It holds one end of a flail rotor that turns at 2,000 rpm in grass, dust and mud; the same part serves both ends, so 400 are needed a year. Distances run outward from the outer face of the 8 mm end plate, which has a 110.3 mm hole and four M12 holes on 166 mm, at 45 degrees. The bearing, 85 mm outside and 23 mm wide, starts at -12 mm; at the other end it starts at -10 mm and must float 2 mm each way. Inboard of it the 55 mm shaft runs in a 55 × 75 × 10 mm seal, and the turning rotor tube, 123.7 mm inside, ends at -30 mm, with a hub face at -53 mm. A cover with four M6 screws on 103 mm closes the outside at 16 mm, and an M8 bolt 80 mm below the axis holds a plug in the plate. A lost hammer loads the bearing with 11 kN.

The bearing's load must pass straight into the end plate, so its seat lies across the plate's plane and a 110 mm pilot fills the plate's hole. The bolts then only clamp.

I turn the housing from a sawn slug of S355. At this volume that avoids a casting pattern, and bearing and seal seats are bored in one chucking, so they share an axis.

The flange is 192 mm across and 16 mm thick, which leaves metal outside the M12 holes and depth for M6 threads. The 85 mm seat runs from -12 mm to the outer face. A fixed bearing stands on its shoulder, and a floating one has its 2 mm each way. The seal's seat is 12 mm deep, so the 10 mm seal stays 2 mm off the bearing.

Grass winding round the shaft would cut the seal. The pilot therefore continues as a nose to -45 mm, 15 mm inside the rotor tube and about 7 mm clear of it. Its 57 mm bore leaves 1 mm round the shaft.

The part in OpenSCAD (millimetres):

```openscad
// Bearing housing. z = 0 is the end plate's outer face; the nose reaches into the rotor's tube and keeps grass off the seal.

$fn = 192;
eps = 0.01;

CLEAR_8 = 9;
CLEAR_12 = 13.5;
BIG_BEARING = [45, 85, 23];  // 2209, self-aligning
STUB_D = 55;
HOUSING_D = 192;
HOUSING_T = 16;
HOUSING_PILOT = 110;
HOUSING_NOSE = 45;
HOUSING_PCD = 166;
BEARING_IN = 12;  // the bearing stands this far inside the end plate's outer face
SEAL = [STUB_D, 75, 10];  // shaft seal
CAP_PCD = 103;
CAP_TAP = 14;
PLUG_BOLT = [0, -80];

// Points evenly spaced on a pitch circle.
function ring(pcd, count, start = 0) =
    [for (k = [0 : count - 1]) let (a = start + 360 * k / count) pcd / 2 * [cos(a), sin(a)]];

// The point at a distance from p towards q.
function toward(p, q, distance) = p + distance * (q - p) / norm(q - p);

// Round holes upwards from z, open at the top.
module pierce(points, d, z, depth) {
    for (p = points)
        translate([p[0], p[1], z])
            cylinder(d = d, h = depth + eps);
}

// A solid of revolution about z; the profile is [diameter, z], and a third number chamfers that corner.
module turned(profile) {
    n = len(profile);
    corners = [for (p = profile) [p[0] / 2, p[1]]];
    rotate_extrude()
        polygon([
            for (i = [0 : n - 1])
                each len(profile[i]) > 2
                    ? [toward(corners[i], corners[(i + n - 1) % n], profile[i][2]),
                       toward(corners[i], corners[(i + 1) % n], profile[i][2])]
                    : [corners[i]]
        ]);
}

floor_z = -BEARING_IN - SEAL[2] - 2;

difference() {
    turned([
        [STUB_D + 2, -HOUSING_NOSE],
        [HOUSING_PILOT, -HOUSING_NOSE, 2],
        [HOUSING_PILOT, 0],
        [HOUSING_D, 0],
        [HOUSING_D, HOUSING_T, 2],
        [BIG_BEARING[1], HOUSING_T, 1],
        [BIG_BEARING[1], -BEARING_IN],
        [SEAL[1], -BEARING_IN, 0.8],
        [SEAL[1], floor_z],
        [STUB_D + 2, floor_z]
    ]);
    pierce(ring(HOUSING_PCD, 4, 45), CLEAR_12, -eps, HOUSING_T + eps);
    pierce([PLUG_BOLT], CLEAR_8, -eps, HOUSING_T + eps);
    pierce(ring(CAP_PCD, 4), 6, HOUSING_T - CAP_TAP, CAP_TAP);
}
```
